The pump of a 50 L parts washer sits in a flooded steel housing. Design the cover for its open front: it guards the impeller and lets fluid in through a foam filter.

Measure from the middle of the housing's mouth, which is 160 x 232 mm outside with 26 mm corners. Each long side has a 3.2 mm pilot hole for a 4.2 mm tapping screw, at mid-height, 5 mm behind the rim. A bracket occupies one side from 16 mm behind the rim. The shut lid leaves at least 14 mm above the housing.

The filter, centred 52 mm below the middle, has a 75.6 x 81.6 mm pad and a 96 x 102 mm brim. It slides out upward and must stop at the bottom. Two steel guides, with feet 52 to 62 mm either side of centre, keep the brim within 1.4 mm of your part.

Flow is 200 L/h of degreaser at up to 40 °C. Grit settles lower than 86 mm below the middle. We need 20,000 a year.

A shallow lid with a sieve, 20,000 times a year, suits a press tool. I draw it in 0.8 mm DC01 steel and pierce it. The guides are spot welded on before powder coating, so the paint covers the welds too.

The 13 mm skirt laps 9.8 mm over the housing and stays 6 mm clear of the bracket. Play of 0.3 mm all round leaves room for paint on both parts. A 4.5 mm hole in each long side passes the tapping screw.

Fluid enters through 36 holes of 6 mm, 1,018 mm² in all. At 200 L/h, or 55.6 cm³/s, that is only 55 mm/s. The holes fill a 66 mm square, so the pad covers them all, and the lowest edge lies 85 mm below the middle, above the settled grit. They are too small for a finger to reach the impeller.

A bump pressed out of the face stops the filter. It is 1.8 mm high, more than the 1.4 mm under the guides, so the brim can't ride over it.

The part in CadQuery (millimetres):

```python
"""Housing cover."""

import cadquery as cq
from math import radians, tan

THIN = 0.8
THIN_R = 2.4
HOUSING_W = 160
HOUSING_H = 232
HOUSING_D = 76
HOUSING_CORNER = 26
COVER_PLAY, COVER_D, COVER_SCREW_Z = 0.3, 13, HOUSING_D - 5
FILTER_H = 84
FILTER_BRIM = 9
FILTER_Y = -52
FILTER_HOLE, FILTER_PITCH, FILTER_HOLES = 6, 12, (6, 6)
STOP_D = 6
STOP_H = 1.8
TAP_HOLE = 4.5
COVER_Z = HOUSING_D + THIN_R + THIN  # the cover's outer face


def emboss(body, place, t, length, width, height, slope=45):
    """Raises a round-ended form with a flat top of length x width out of the sheet's face at the place."""
    run = height * tan(radians(slope))
    form = (
        cq.Workplane("XY", origin=place)
        .slot2D(length + 2 * run, width + 2 * run)
        .extrude(height, taper=slope)
    )
    return body.union(form).cut(form.translate((0, 0, -t)))


COVER_W, COVER_H = (size + 2 * (COVER_PLAY + THIN) for size in (HOUSING_W, HOUSING_H))
STOP_Y = FILTER_Y - FILTER_H / 2 - FILTER_BRIM - STOP_H - STOP_D / 2


def cover_pressing():
    cover = (  # its outer face lies on z = 0
        cq.Workplane("XY")
        .rect(COVER_W, COVER_H)
        .extrude(-COVER_D)
        .edges("|Z")
        .fillet(HOUSING_CORNER + COVER_PLAY + THIN)
        .faces(">Z")
        .edges()
        .fillet(THIN_R + THIN)
        .faces("<Z")
        .shell(-THIN)
    )
    return emboss(cover, (0, STOP_Y, 0), THIN, 2 * STOP_D, STOP_D, STOP_H)  # the filter stands on it


cover = (
    cover_pressing()
    .copyWorkplane(cq.Workplane("XY", origin=(0, FILTER_Y, 0)))
    .rarray(FILTER_PITCH, FILTER_PITCH, *FILTER_HOLES)
    .hole(FILTER_HOLE)
)
screw_holes = (
    cq.Workplane("YZ")
    .center(0, COVER_SCREW_Z - COVER_Z)
    .circle(TAP_HOLE / 2)
    .extrude(COVER_W, both=True)
)

result = cover.cut(screw_holes)
```
